- Keeps a robot's battery from shifting sideways, and is the track on which it slides out forwards for exchange.
- Battery: 160 wide, 200 long, 118 high, all edges rounded to 4 mm, 6 kg, centred on the datum. Its sockets stick out of the right side; the lowest edge of one is 41 mm above the battery's underside.
- Datum: top of the steel base plate, at its centre; x right, y forward.
- Plate: M5 threads at x ±45, y ±117. Wheel openings in it begin at x ±84.
- The feet of a rear stop and a removable front gate, 2 mm thick and 156 wide, lie over this part from y ±100.5 to ±126 and share those screws. The stop also reaches over the battery and holds it down on foam pads.
- Load: 180 N sideways when the robot is knocked (3 g).
- Indoors, dry. 600 a year.

A shallow channel is enough: a floor to slide on and a lip at each side. I laser cut it from 2 mm DC01 sheet, give it two bends, and powder coat it.

The lips are 161 mm apart inside, which leaves the battery 0.5 mm a side. They rise 20 mm above the floor, so the sockets pass over them with 21 mm to spare as the battery slides out. A 3 g knock, taken at the lip's top edge over the battery's length, gives 180 N × 20 mm / 133 mm³ = 27 MPa.

The floor runs on to y ±126, under the feet of stop and gate. Four 5.5 mm holes there let the same screws hold all three. Outside, the channel is 165 mm wide and stays clear of the wheel openings.

The part in OpenSCAD (millimetres):

```openscad
/* Battery tray. Heights count from the ground under the robot: the brief's datum, the top of the base plate, is at z = 91. */

$fn = 96;
eps = 0.01;

CLEAR_5 = 5.5;
SEAM = 0.5;

PLATE_Z = 86;
PLATE_T = 5;
FLOOR_Z = PLATE_Z + PLATE_T;
BRACKET_T = 2;
BATTERY = [160, 200, 118];
BATTERY_SCREWS = [for (i = [-1, 1], j = [-1, 1]) [i * 45, j * 117]];

TRAY_X = BATTERY[0] / 2 + SEAM + BRACKET_T;
TRAY_Y = 126;
TRAY_H = 22;

// A rectangle standing on y = 0, x either side of the middle, with its lower corners rounded.
module trough(x, h, r) {
    hull() {
        for (i = [-1, 1])
            translate([i * (x - r), r]) circle(r);
        translate([-x, r]) square([2 * x, h - r]);
    }
}

// The section of a bent sheet, with bends of inner radius t.
module folded(x, h, t) {
    difference() {
        trough(x, h, 2 * t);
        translate([0, t]) trough(x - t, h - t + eps, t);
    }
}

module holes(d, points, z0, z1) {
    for (p = points)
        translate([p[0], p[1], z0 - eps]) cylinder(d = d, h = z1 - z0 + 2 * eps);
}

difference() {
    translate([0, 0, FLOOR_Z])
        rotate([90, 0, 0])
            linear_extrude(2 * TRAY_Y, center = true)
                folded(TRAY_X, TRAY_H, BRACKET_T);
    holes(CLEAR_5, BATTERY_SCREWS, FLOOR_Z, FLOOR_Z + BRACKET_T);
}
```
